- Fitted at the end of a 10 mm shaft in a robot's wrist, this pinion drives the last joint's input gear.
- Datum: the outer face of the shaft's end bearing, 10 by 22 by 6 mm. A 0.5 mm shim lies between bearing and pinion; the shaft ends 22 mm from the datum.
- The shaft has a 3 mm cross hole 6.5 mm from the datum.
- Mate: module 1.5, 56 teeth, axis 72 mm away, face from 12 to 22 mm.
- Room for the teeth: 33 mm radius, from 9 to 25 mm.
- Torque at most 10.5 N m, both ways, at up to 3,400 rpm, greased for life.
- A dozen a year.

The axes stand 72 mm apart, so the pinion has 2 × 72 / 1.5 − 56 = 40 teeth. Its 63 mm tip circle leaves 1.5 mm to the wall. The face matches the mate's 10 mm.

A key would leave the pinion free to slide along the shaft, so a 3 mm spring pin drives, though its hole takes more of the 10 mm shaft than a keyway would. At 10.5 N m it sees 10.5 / 0.010 = 1,050 N at each of two shear planes, about 150 MPa taken as solid. The pin needs a hub beside the teeth: 20 mm in diameter and 11.5 mm long, which also fills the distance between shim and teeth and so sets the axial place.

The blank is turned and cross-drilled from 16MnCr5, hobbed and case hardened, and its bore is then ground. The flanks are not ground; each tooth is thinned by 0.075 mm to allow for the quench.

CAD program (CadQuery, mm):

```python
"""Side pinion. Its axis is z, and the datum, the bearing's outer face, lies at z = 72."""

import math
import cadquery as cq

LEAD_IN = 0.5
QUENCH_BACKLASH = 0.05  # modules a gear, 0.1 a mesh: room for what the quench moves, as the flanks aren't ground after it
MODULE, COUNT, START, END, ANGLE = 1.5, 40, 84, 94, 20
BACKLASH = round(QUENCH_BACKLASH * MODULE, 3)  # what one gear's teeth are thinned by
PITCH, TIP, ROOT = MODULE * COUNT / 2, MODULE * (COUNT + 2) / 2, MODULE * (COUNT - 2.5) / 2
BORE_RADIUS, HUB_RADIUS, HUB_START = 5, 10, 72.5
CROSS_PIN, SIDE_PIN_X = 3, 78.5


def polar(radius, angle):
    return radius * math.cos(math.radians(angle)), radius * math.sin(math.radians(angle))


def flank(steps=(0, 0.1, 0.25, 0.62, 1)):
    """(radius, half the gap's angle) up a hobbed flank: the rack corner's trochoid, then the involute."""
    angle = math.radians(ANGLE)
    gap, base = math.pi * MODULE / 4 + BACKLASH / 2, PITCH * math.cos(angle)
    points = []
    for step in steps:
        r = ROOT + step * (TIP - ROOT)
        run, roll = math.sqrt(r * r - ROOT * ROOT), math.acos(min(base / r, 1))
        trochoid = abs(math.atan(run / ROOT) - run / PITCH) + (gap - 1.25 * MODULE * math.tan(angle)) / PITCH
        involute = gap / PITCH + math.tan(roll) - roll - math.tan(angle) + angle
        points.append((r, math.degrees(involute if run > 1.25 * MODULE / math.tan(angle) and r > base else trochoid)))
    return points


def toothed():
    """The outline of a spur gear, with a gap on its x axis."""
    step, side = 360 / COUNT, flank()
    sketch = cq.Workplane("XY", origin=(0, 0, START)).moveTo(*polar(*side[0]))
    for k in range(COUNT):
        rising = [polar(r, k * step + a) for r, a in side]
        falling = [polar(r, (k + 1) * step - a) for r, a in side[::-1]]
        if k:
            sketch = sketch.lineTo(*rising[0])
        sketch = (
            sketch.threePointArc(rising[1], rising[2])
            .threePointArc(rising[3], rising[4])
            .lineTo(*falling[0])
            .threePointArc(falling[1], falling[2])
            .threePointArc(falling[3], falling[4])
        )
    return sketch.close()


# The hobbed rim
rim = toothed().moveTo(0, 0).circle(ROOT - 0.5).extrude(END - START)

# The turned blank, with a lead-in chamfer on each square outside corner
blank = (
    cq.Workplane("XZ")
    .polyline([
        (BORE_RADIUS, HUB_START + LEAD_IN),
        (BORE_RADIUS + LEAD_IN, HUB_START),
        (HUB_RADIUS - LEAD_IN, HUB_START),
        (HUB_RADIUS, HUB_START + LEAD_IN),
        (HUB_RADIUS, START),
        (ROOT - 0.25, START),
        (ROOT - 0.25, END),
        (BORE_RADIUS + LEAD_IN, END),
        (BORE_RADIUS, END - LEAD_IN),
    ])
    .close()
    .revolve(360, (0, 0), (0, 1))
)

cross_hole = cq.Workplane("YZ").center(0, SIDE_PIN_X).circle(CROSS_PIN / 2).extrude(20, both=True)

result = rim.union(blank).cut(cross_hole)
```
